A hand-worked catch must pull a cable plug into a motor's power connector and keep it there under tugs on the cable. It swings on two 3 mm pins in cheeks whose outer faces lie 20.7 mm each side of the middle, with a wave washer about 0.5 mm thick on each; the plug's hood, 35 wide, rises 2.8 mm above the pins, and its two 3 mm studs end up 10.7 mm behind and 9.8 mm below them. On each cheek a flat ledge, which stands out to 22.1 mm from the middle, passes under the pin axis, 7 mm from it at the nearest point, falling 27 degrees toward the plug, and can serve as a stop; up to 45 mm above the pins is free, and 2,500 a year go to wet, dusty halls.

Both studs must be drawn in together, so one bridge joins two hooks. I cut it from 1.52 mm S355 by laser, form it and paint it. The hooks stand 21.3 mm from the middle, which leaves room for the washers, and the bridge runs 10 mm from the pin axis, clear of the hood.

A stud's far side lies 16.0 mm from the pin. The hook's flank is straight and comes within 15.9 mm, so swinging it shut draws the plug home. It passes that dead centre and stops 8 degrees further on, where a pull on the cable only closes it harder.

Two edges of each hook plate lie 7 mm from the pivot and land flat on the ledge, one when open and one when shut, 31 degrees apart. No extra stop is needed. The grip, 38 mm wide, rises from the bridge and curls back for a finger, with rounded corners.

CAD program (build123d, mm):

```python
"""Latch. The origin lies on the pin axis, midway between the hooks; x runs along the bridge toward the plug, and z square to it.
Against the level, x rises toward the plug by 21 degrees when the latch is shut, and by 52 when it is open."""

import math
from build123d import *

def polar(r, angle):
    return r * math.cos(math.radians(angle)), r * math.sin(math.radians(angle))


PIVOT_D = 3
LEDGE, LEDGE_SLOPE = 7, 27  # the cheek's sloping ledge, which stops the latch both ways: distance from the pivot, angle
LATCH_T, LATCH_BEND_R, LATCH_HALF, LATCH_TILT, LATCH_BRIDGE, LATCH_OPEN, LATCH_SHUT = 1.52, 2.3, 21.3, 27, 10, -25, 6
FLANK, DEAD_CENTRE = 15.9, -71.5  # distance from the pivot, and direction in the latch


def beside(distance, direction, along, radius=None):
    """A corner on a line that passes the origin at a distance, so far clockwise from its nearest point."""
    (x, y), (dx, dy) = polar(distance, direction), polar(along, direction - 90)
    return (x + dx, y + dy, radius) if radius else (x + dx, y + dy)


LATCH_FROM, LATCH_TO = -4, 8
SHUT_HEEL, OPEN_HEEL = (angle - LATCH_TILT - 90 - LEDGE_SLOPE for angle in (LATCH_SHUT, LATCH_OPEN))  # the directions of the two edges that meet the ledge
HOOK = [(LATCH_TO, 6.5), (11.3, -2.6, 8), (12.6, -16.5, 4.5), beside(FLANK + 4.4, DEAD_CENTRE, 1.2, 1.4), beside(FLANK + 1.3, DEAD_CENTRE, 2.2, 0.8),
        beside(FLANK, DEAD_CENTRE, 0.8, 2), beside(FLANK, DEAD_CENTRE, -3.9, 1.5), beside(FLANK - 3.6, DEAD_CENTRE, -3.9, 1.5),
        beside(LEDGE, SHUT_HEEL, -9.5, 1), beside(LEDGE, SHUT_HEEL, -2.5), beside(LEDGE, OPEN_HEEL, 2.5), beside(LEDGE, OPEN_HEEL, 5.5, 1.5), (LATCH_FROM, 6.5)]
GRIP_HALF, GRIP_CORNER, GRIP_BENDS, GRIP_L = 19, 2.5, [(0.8, 72, LATCH_BEND_R), (4, -35, 6)], 5  # bends: straight before it, angle, inner radius


def outline(points, plane=Plane.XY):
    clockwise = sum(a[0] * b[1] - a[1] * b[0] for a, b in zip(points, points[1:] + points[:1])) < 0
    with BuildSketch(plane) as sketch:
        Polygon(*[p[:2] for p in points][::-1 if clockwise else 1], align=None)
        for x, y, radius in (p for p in points if len(p) > 2):
            fillet(sketch.vertices().sort_by_distance((x, y, 0))[0], radius)
    return sketch.sketch


def oblong(x0, x1, y0, y1, r=0):
    return outline([(x, y, r) if r else (x, y) for x, y in ((x0, y0), (x1, y0), (x1, y1), (x0, y1))])


def hook_section():
    top = LATCH_BRIDGE - LATCH_BEND_R
    with BuildSketch() as sketch:
        add(outline([(LATCH_TO, top), *HOOK, (LATCH_FROM, top)]))
        Circle(PIVOT_D / 2 + 0.15, mode=Mode.SUBTRACT)
    return sketch.sketch


def grip_section():
    """Seen along the pivot: the strip that rises from the bridge and curls back."""
    at, heading = Vector(LATCH_TO, LATCH_BRIDGE + LATCH_T / 2), 0
    with BuildSketch() as sketch:
        with BuildLine():
            for straight, angle, radius in GRIP_BENDS:
                at = JernArc(Line(at, at + Vector(polar(straight, heading))) @ 1, polar(1, heading), radius + LATCH_T / 2, angle) @ 1
                heading += angle
            Line(at, at + Vector(polar(GRIP_L, heading)))
        trace(line_width=LATCH_T)
    return sketch.sketch


r, t, top = LATCH_BEND_R, LATCH_T, LATCH_BRIDGE
with BuildPart() as part:
    with BuildSketch(Plane.YZ.offset(LATCH_FROM)):
        add(outline([(-LATCH_HALF - t, top - 5), (LATCH_HALF + t, top - 5), (LATCH_HALF + t, top + t, r + t), (-LATCH_HALF - t, top + t, r + t)]))
        add(outline([(-LATCH_HALF, top - 5), (LATCH_HALF, top - 5), (LATCH_HALF, top, r), (-LATCH_HALF, top, r)]), mode=Mode.SUBTRACT)
        add(oblong(-30, 30, top - 6, top - r), mode=Mode.SUBTRACT)
    extrude(amount=LATCH_TO - LATCH_FROM)
    for y in (LATCH_HALF, -LATCH_HALF - t):
        extrude(Plane.XZ.offset(y) * hook_section(), t)
    extrude(Plane.XZ * grip_section(), GRIP_HALF, both=True)
    fillet(part.edges().filter_by(lambda e: abs(e.length - t) < 1e-4).group_by(Axis.Z)[-1], GRIP_CORNER)

result = part.part
```
